Parents open this door by hand to change a toy quadcopter's battery, and it also carries the camera. Datum is the craft's centre on the belly's underside, y forward, heights upward. The bay is 26.6 mm wide and open to the rear. Closed round seats, 2.6 mm wide and 1.2 mm deep, lie in its side walls at y = 24.5, height 2.2 mm. Its roof, 10.3 to 11.2 mm up, has a window with a catching edge at y = −30.5 mm. Over the hinge the roof is only 4.5 mm up, and a fixed rib 1 mm wide at mid-width reaches back to y = 25.1 mm to centre the door. The cell, 25 mm wide, lies 2 mm up from y = 20.3 to −22.7 mm, on a fixed strap 6 mm wide at y = 0 whose underside is at 1.1 mm. The 6 g camera case has a 1 mm roof just under the belly, with slots 9.3 and 6.3 mm wide at y = 14 and −11 mm, and slides on backward by 2.6 mm. A sprung detent on its roof, 6 mm wide and 0.85 mm high, then snaps into the door at y = −4 mm. The door must swing 90° and stop there. Yearly number: 100,000.

Hinge, latch and camera mount all have to flex or hook, so I mould them into one ABS door, 26.2 mm wide with a 1 mm skin that passes just under the strap.

The seats are closed, so the pins must be sprung in. Each 2.4 mm pin stands on an arm 2.2 mm wide and 17 mm long, freed by a 1.4 mm slit. Pinching it in by 1 mm strains it by 1.5 × 2.2 × 1 / 17² = 1.1 %, which ABS stands.

At the rear a latch 1 mm thick rises through the roof's window and catches with 0.7 mm barbs. A finger tab on it stands out of the skin. Ribs reach up to the cell, and one behind it stops it sliding back.

Below, two hooks 9 and 6 mm wide take the camera, so it can't go on backwards. Rails beside it stiffen the door, and their noses meet the belly at 90°.

The part in FreeCAD (millimetres):

```python
"""Battery door. The origin is the craft's centre at the seam between the shells, 15 mm above the belly's underside."""

import math
import FreeCAD as App
import Part
from FreeCAD import Vector

WALL, CASE_WALL = 0.9, 1  # of the shells, and of the caps, door and camera
DRAFT, LEAST_DRAFT = 1, 0.6
ARMS = {"front right": 45, "front left": 135, "rear left": 225, "rear right": 315}
OUTLINE = [(24.7, 24.7, 7), (28, 21.7, 6.8), (32, 19.1, 6.3), (37, 17.2, 5.7), (44, 15.7, 5),
           (50, 14.6, 4.6), (56, 13.6, 4.3), (63, 12.5, 4), (72, 11.1, 3.6), (82, 9.8, 3.1),
           (90, 8.7, 2.7), (95, 8.3, 2.5), (100, 9, 2.3), (105, 10.7, 2), (110, 12.3, 1.6),
           (115, 13.2, 1.3), (120, 12.9, 1.3), (124, 11.4, 1.3), (127.5, 8.6, 1.3), (130.5, 4.6, 1.3), (131.7, 0, 1.3)]  # x, y, inset of the shoulder
ARM_BOTTOM, BELLY = -8.5, -15
BELLY_CURVE = [(42, -BELLY, 0), (62, -ARM_BOTTOM, 0)]  # radius, depth, slope
CELL_LENGTH = 43
CELL_FRONT = 20.3
BAY_WIDTH = 26.6
BAY_ROOF = -4.7
STRAP_TOP = -13
HINGE_Y, KNUCKLE_R, HINGE_PIN_D, HINGE_PIN_LENGTH, DOOR_PLAY = 24.5, 2.2, 2.4, 1, 0.2  # the pins reach so far into closed seats
HINGE_ARM, HINGE_ARM_LENGTH, HINGE_SLIT = 2.2, 17, 1.4  # each pin stands on an arm that is pinched in to hang the door
DOOR_GUIDE = 1
RAIL_AT, RAIL_WIDTH, RAIL_PATH = 12.45, 1.15, [(HINGE_Y - KNUCKLE_R, 4.4), (-6, 4), (-27, 0)]  # the door's stiffeners beside the camera: y, depth
NOSE_AT, NOSE_LENGTH = 14.4, 7
HINGE_Z = BELLY + KNUCKLE_R
LATCH_Y, LATCH_WIDTH, LATCH_THICKNESS, LATCH_BARB, LATCH_NOTCH = -30.4, 6.4, 1, 0.7, 12
LATCH_CATCH = BAY_ROOF + WALL + 0.05  # the door goes 0.2 further in, so that the barbs always pass
GRIP_TOP, GRIP_THICKNESS, GRIP_END, GRIP_PAD, GRIP_STEM = -5.9, 1.3, -34.7, (8.4, 2.4), 3  # the latch's finger tab stands out of the door's skin
CAMERA_TOP = BELLY - 0.15
HOOKS, HOOK_STEM, HOOK_TOE = [(14, 9), (-11, 6)], 1.4, 2.4  # y and width; the widths differ, so that the camera goes on one way only
DETENT_Y = -4
TONGUE_WIDTH = 6


def rectangle(x, y, width, length):
    """Corners of a rectangle centred on x, y, counterclockwise."""
    return [(x - width / 2, y - length / 2), (x + width / 2, y - length / 2),
            (x + width / 2, y + length / 2), (x - width / 2, y + length / 2)]


def tapered(corners, z, height, taper):
    """A prism over counterclockwise corners at height z that narrows along its height, which may point down."""
    inset = abs(height) * math.tan(math.radians(taper))
    base = [Vector(x, y, z) for x, y in corners]
    end = []
    for a, p, b in zip(base[-1:] + base[:-1], base, base[1:] + base[:1]):
        come, go = (p - a).normalize(), (b - p).normalize()
        end.append(p + (go - come) * (inset / come.cross(go).z) + Vector(0, 0, height))
    return Part.makeLoft([Part.makePolygon(base + base[:1]), Part.makePolygon(end + end[:1])], True, True)


def across(points, reach):
    """A prism over points (y, z) that reaches equally far to both sides."""
    corners = [Vector(-reach, y, z) for y, z in points]
    return Part.Face(Part.makePolygon(corners + corners[:1])).extrude(Vector(2 * reach, 0, 0))


def block(x, y, z, width, length, height):
    """A box centred on x that starts at y and z."""
    return Part.makeBox(width, length, height, Vector(x - width / 2, y, z))


def rounded(box, radius):
    """The box with its upright edges rounded."""
    return box.makeFillet(radius, [e for e in box.Edges if e.BoundBox.ZLength > 1])


def curve_height(curve, r):
    """Depth of the belly at radius r."""
    for (r0, z0, slope0), (r1, z1, slope1) in zip(curve, curve[1:]):
        if r <= r1:
            t, run = max(r - r0, 0) / (r1 - r0), r1 - r0
            return (1 + 2 * t) * (1 - t) ** 2 * z0 + t * (1 - t) ** 2 * run * slope0 + t * t * (3 - 2 * t) * z1 + t * t * (t - 1) * run * slope1
    return curve[-1][1]


def seam_stations():
    """Each row's distance along the seam, its point, and the direction into the body there."""
    points = [Vector(x, y, 0) for x, y, inset in OUTLINE]
    runs = [0.0]
    for a, b in zip(points, points[1:]):
        runs.append(runs[-1] + (b - a).Length)
    ways = [Vector(1, -1, 0)]
    for a, p, b in zip(points, points[1:], points[2:]):
        ways.append((b - p).normalize() + (p - a).normalize())
    ways.append(Vector(0, -1, 0))
    return runs, points, [Vector(way.y, -way.x, 0).normalize() for way in ways]


def flank_line(fullness, wall, share):
    """Points along half an arm, a share of the way from the seam to the shoulder, and wall under the surface."""
    line = []
    runs, points, inwards = seam_stations()
    for (x, y, inset), point, inward in zip(OUTLINE, points, inwards):
        high = curve_height(BELLY_CURVE, (point + inward * inset).Length)
        knee, shoulder = Vector(high * math.tan(math.radians(2 * DRAFT)), high * fullness, 0), Vector(inset, high, 0)
        spot = knee * (2 * share * (1 - share)) + shoulder * share ** 2
        way = (knee * (1 - 2 * share) + shoulder * share).normalize()
        depth = spot.y - wall * way.x if share else -wall / 2
        line.append(point + inward * (spot.x + wall * way.y) + Vector(0, 0, -depth))
    return line


def ring(line):
    """One closed line round all four arms."""
    runs = seam_stations()[0]
    pace = [(line[1] - line[0]).Length / runs[1], (line[-1] - line[-2]).Length / (runs[-1] - runs[-2])]
    curve = Part.BSplineCurve()
    curve.interpolate(Points=line, Parameters=runs,
                      InitialTangent=Vector(1, -1, 0).normalize() * pace[0], FinalTangent=Vector(0, -pace[1], 0))
    half = curve.toShape()
    other_half = half.mirror(Vector(0, 0, 0), Vector(0, 1, 0))
    edges = []
    for angle in ARMS.values():
        for side in (other_half, half):
            edges.append(side.rotated(Vector(0, 0, 0), Vector(0, 0, 1), angle))
    return Part.Wire(edges)


def skin(wall=0):
    """The body below the seam, as far as the door reaches: flanks lofted round the X and the flat of the belly. With wall, the room inside it."""
    lines = [flank_line(0.72, wall, share) for share in (0, 0.28, 0.56, 0.84, 1.12)]
    rings = [ring(line) for line in lines]
    lid = ring([Vector(p.x, p.y, -25) for p in lines[-1]])
    faces = Part.makeLoft(rings, False, False, False, 8).Faces
    faces += Part.makeLoft([rings[-1], lid], False, True).Faces
    shell = Part.makeCompound(faces + [Part.Face(rings[0]), Part.Face(lid)])
    shell.sewShape(1e-4)
    flanks = Part.Solid(shell.Shells[0])
    return flanks.common(block(0, -50, BELLY + wall, 30, 75, -1 - BELLY - wall))


def door_hooks():
    """The two hooks that the camera slides onto."""
    toe_top = CAMERA_TOP - CASE_WALL - 0.05
    hooks = []
    for y, width in HOOKS:
        hooks.append(across([(y - HOOK_STEM, BELLY + 0.4), (y - HOOK_STEM, toe_top - WALL - 0.3), (y + HOOK_TOE, toe_top - WALL - 0.3),
                             (y + HOOK_TOE, toe_top - 0.3), (y + HOOK_TOE - 0.8, toe_top), (y, toe_top), (y, BELLY + 0.4)], width / 2))
    return hooks


def rail_noses():
    """Each rail flares out under its pin, so that the stop pulls the pin straight and doesn't bend its arm."""
    nose = RAIL_PATH[0][0] + 0.1
    right = [(RAIL_AT, nose), (RAIL_AT, nose - NOSE_LENGTH), (NOSE_AT, nose - 1.5), (NOSE_AT, nose)]
    left = [(-x, y) for x, y in right[::-1]]
    return [tapered(corners, BELLY - DOOR_PLAY, -5, LEAST_DRAFT) for corners in (right, left)]


def door_rails():
    right, left = [tapered(rectangle(x, 0, RAIL_WIDTH, 60), BELLY + 0.3, -5, LEAST_DRAFT) for x in (RAIL_AT, -RAIL_AT)]
    rails = right.multiFuse([left] + rail_noses())
    side = [(RAIL_PATH[-1][0], BELLY + 1)] + [(y, BELLY - depth) for y, depth in RAIL_PATH[::-1]] + [(RAIL_PATH[0][0], BELLY + 1)]
    return rails.common(across(side, BAY_WIDTH))


def latch_notch():
    """Room for a fingertip behind the latch, up to its barbs."""
    notch = across([(LATCH_Y, LATCH_CATCH), (-42, LATCH_CATCH), (-42, BELLY - 2), (LATCH_Y + 0.12, BELLY - 2)], LATCH_NOTCH)
    return notch.common(tapered(rectangle(0, -35, LATCH_NOTCH + 0.6, 12), BELLY - 2, 16, 3 * DRAFT))


def latch_grip():
    """The tab by which a finger presses the latch in and draws the door down."""
    bottom = GRIP_TOP - GRIP_THICKNESS
    pad = rounded(block(0, GRIP_END, bottom, GRIP_PAD[0], GRIP_PAD[1], GRIP_THICKNESS), 0.8)
    stem = block(0, GRIP_END, bottom, GRIP_STEM, LATCH_Y + LATCH_THICKNESS / 2 - GRIP_END, GRIP_THICKNESS)
    return pad.fuse(stem).removeSplitter()


def door_slits():
    """The slits that free the hinge's arms, and the one for the rib that centres the door."""
    at = BAY_WIDTH / 2 - DOOR_PLAY - HINGE_ARM - HINGE_SLIT / 2
    height = 2 * KNUCKLE_R + 2
    slits = [rounded(block(x, HINGE_Y - HINGE_ARM_LENGTH, BELLY - 1, HINGE_SLIT, 2 * HINGE_ARM_LENGTH, height), 0.6) for x in (-at, at)]
    slits.append(block(0, HINGE_Y - 1, BELLY - 1, DOOR_GUIDE + 2 * DOOR_PLAY, 2 * KNUCKLE_R, height))
    return slits


def door_blank():
    """The door before its outside is trimmed to the skin."""
    width = BAY_WIDTH - 2 * DOOR_PLAY
    door = tapered(rectangle(0, HINGE_Y - KNUCKLE_R - 63 / 2, width, 63), BELLY - 1, BAY_ROOF - DOOR_PLAY - BELLY + 1, LEAST_DRAFT)
    door = door.cut(skin(CASE_WALL))

    # ribs that the cell lies on
    ribs = [rectangle(0, y, width - 3, 1) for y in (18.5, 7, -6.5, -17)]
    ribs += [rectangle(x, 12.5, 1, 17) for x in (-8, 8)]
    # these tie the knuckles to the rails
    tie_at, tie_length = (width - HINGE_ARM - 0.4) / 2, HINGE_ARM_LENGTH + 1
    ribs += [rectangle(x, HINGE_Y - 1 - tie_length / 2, HINGE_ARM + 0.1, tie_length) for x in (-tie_at, tie_at)]
    additions = [tapered(rib, BELLY + 0.3, STRAP_TOP - BELLY - 0.3, DRAFT) for rib in ribs]

    # stop behind the cell
    additions.append(tapered(rectangle(0, CELL_FRONT - CELL_LENGTH - 0.85, width - 3, 1.1), BELLY + 0.3, 3.5, DRAFT))

    # latch: the ramp runs across nearly all of its top, since it swings in aslant
    latch = across([(LATCH_Y, BELLY), (LATCH_Y + LATCH_THICKNESS + 0.18, BELLY), (LATCH_Y + LATCH_THICKNESS, LATCH_CATCH + 1.3),
                    (LATCH_Y + LATCH_THICKNESS - 0.3, LATCH_CATCH + 1.3), (LATCH_Y - LATCH_BARB, LATCH_CATCH + 0.2),
                    (LATCH_Y - LATCH_BARB, LATCH_CATCH), (LATCH_Y, LATCH_CATCH)], LATCH_WIDTH)
    additions.append(latch.common(tapered(rectangle(0, LATCH_Y, LATCH_WIDTH + 0.2, 6), BELLY, 14, LEAST_DRAFT)))
    door = door.multiFuse(additions)

    # the barbs stand to both sides of the finger tab's stem
    door = door.cut(block(0, LATCH_Y - 2, LATCH_CATCH, GRIP_STEM + 0.3, 2, 3))
    for opening in [latch_notch()] + door_slits():
        door = door.cut(opening)

    # windows over the hooks' toes, and for the camera's detent
    for y, hook in HOOKS:
        door = door.cut(block(0, y, BELLY - 1.5, hook + 0.6, HOOK_TOE + 0.4, 1.7 + CASE_WALL))
    return door.cut(block(0, DETENT_Y - 2.1 / 2, BELLY - 1.5, TONGUE_WIDTH + 0.6, 2.1, 1.7 + CASE_WALL))


def door_knuckle():
    width, neck = BAY_WIDTH - 2 * DOOR_PLAY - 0.2, CELL_FRONT + DOOR_PLAY - HINGE_Y

    def spot(x, y, z):
        return Vector(x, HINGE_Y + y, HINGE_Z + z)

    x = -width / 2
    round_side = Part.Arc(spot(x, 0, -KNUCKLE_R), spot(x, KNUCKLE_R, 0), spot(x, 0, KNUCKLE_R)).toShape()
    flat_sides = Part.makePolygon([spot(x, 0, KNUCKLE_R), spot(x, neck + 0.6, KNUCKLE_R), spot(x, neck, 0),
                                   spot(x, neck, -KNUCKLE_R), spot(x, 0, -KNUCKLE_R)])
    knuckle = Part.Face(Part.Wire([round_side] + flat_sides.Edges)).extrude(Vector(width, 0, 0))

    # room for the cell between the hinge's arms
    reach, r = width / 2 - HINGE_ARM - HINGE_SLIT / 2, KNUCKLE_R - CASE_WALL
    x = -reach
    hollow = Part.Arc(spot(x, 0, -r), spot(x, r * math.sqrt(0.5), -r * math.sqrt(0.5)), spot(x, r, 0)).toShape()
    rest = Part.makePolygon([spot(x, r, 0), spot(x, 6, 0), spot(x, 6, 3), spot(x, -6, 3), spot(x, -6, -r), spot(x, 0, -r)])
    knuckle = knuckle.cut(Part.Face(Part.Wire([hollow] + rest.Edges)).extrude(Vector(2 * reach, 0, 0)))

    for side in (1, -1):
        pin = Part.makeCylinder(HINGE_PIN_D / 2, (BAY_WIDTH - width) / 2 + HINGE_PIN_LENGTH, spot(side * width / 2, 0, 0), Vector(side, 0, 0))
        knuckle = knuckle.fuse(pin)
    pin_end = BAY_WIDTH / 2 + HINGE_PIN_LENGTH
    knuckle = knuckle.makeChamfer(0.2, [e for e in knuckle.Edges if abs(e.CenterOfMass.x) > pin_end - 0.01])
    for slit in door_slits():
        knuckle = knuckle.cut(slit)
    return knuckle


def door_fittings():
    """What stands out of the door's skin."""
    return [door_knuckle()] + door_hooks() + [door_rails(), latch_grip()]


door = door_blank().common(skin())
result = door.multiFuse(door_fittings()).removeSplitter()
Part.show(result)
```
